In a pipette's digit counter, a pinion passes the carry from one number ring to the next: one turn of the upper ring moves the lower ring by one digit, or 36°. Between carries it must lock the lower ring. Two identical stages are used. Levels are in mm above the lower ring's drum, on which the pinion rests.
- Pin: Ø1.5 steel, parallel to the rings' axis and 8.4 from it.
- Lower ring: 20 teeth of module 0.6, 20° pressure angle, from 0 to 1.2.
- Upper ring: two teeth of the same 20-tooth pitch from 1.3 to 2.4. Above them, from 2.4 to 3.4, is a plain disc of Ø12.9 with a notch over the two teeth. Its drum begins at 3.4.
- The only load is the friction of the number rings.
- It runs dry, at 4 to 40 °C.
- Yearly quantity: 100,000.

The centre distance fixes the tooth count: 2 × 8.4 / 0.6 = 28, less the ring's 20, leaves eight. Two teeth of the upper ring then turn the pinion by 90°, and the pinion moves the lower ring by two teeth of 20, which is 36°.

All eight teeth are 2 mm high, enough to mesh with both rings and still stay under the disc. Every second tooth runs on to 3.1 mm. Two of these long teeth lie against the disc and stop the pinion from turning. If all eight were long, the one pointing at the rings' axis would reach to 8.4 − 3 = 5.4 mm from it and run into the disc, whose radius is 6.45 mm.

Acetal runs dry on the steel pin and can be moulded precisely this small. The teeth are thinned by 0.1 mm for backlash, so that moulding scatter cannot jam the train. The bore is Ø1.7, which leaves 0.1 mm a side on the pin and 0.8 mm of wall under the teeth.

The part in build123d (millimetres):

```python
"""Carry pinion."""

from math import acos, cos, degrees, radians, sin, tan
from build123d import *

PLAY = 0.1
MODULE = 0.6
PINION_TEETH = 8
BACKLASH = 0.1
PINION_TIP_R = 3
RING_PITCH = 6
DRUM_L = 2.6
CARRY_L = 1.1
GEAR_L = 1.2
PIN_D = 1.5


def polar(r, angle):
    return r * cos(radians(angle)), r * sin(radians(angle))


def toothed(teeth, tip_r, angles):
    """A root disc with involute teeth at the given angles."""
    pitch_r = MODULE * teeth / 2
    base_r, root_r = pitch_r * cos(radians(20)), pitch_r - 1.2 * MODULE
    involute = lambda r: degrees(tan(acos(base_r / r)) - acos(base_r / r))
    half = lambda r: 90 / teeth - degrees(BACKLASH / 2 / pitch_r) + involute(pitch_r) - involute(r)
    flank = (base_r, (base_r + tip_r) / 2, tip_r)
    with BuildSketch() as wheel:
        Circle(root_r)
        for a in angles:
            with BuildLine():
                for side in (1, -1):
                    ThreePointArc(*(polar(r, a + side * half(r)) for r in flank))
                ThreePointArc(polar(tip_r, a + half(tip_r)), polar(tip_r, a), polar(tip_r, a - half(tip_r)))
                Polyline(polar(base_r, a + half(base_r)), (0, 0), polar(base_r, a - half(base_r)))
            make_face()
    return wheel.sketch


with BuildPart() as pinion:
    extrude(toothed(PINION_TEETH, PINION_TIP_R, range(0, 360, 45)), amount=GEAR_L + CARRY_L - 0.3)
    extrude(toothed(PINION_TEETH, PINION_TIP_R, range(45, 360, 90)), amount=RING_PITCH - DRUM_L - 0.3)
    Hole(PIN_D / 2 + PLAY)

result = pinion.part
```
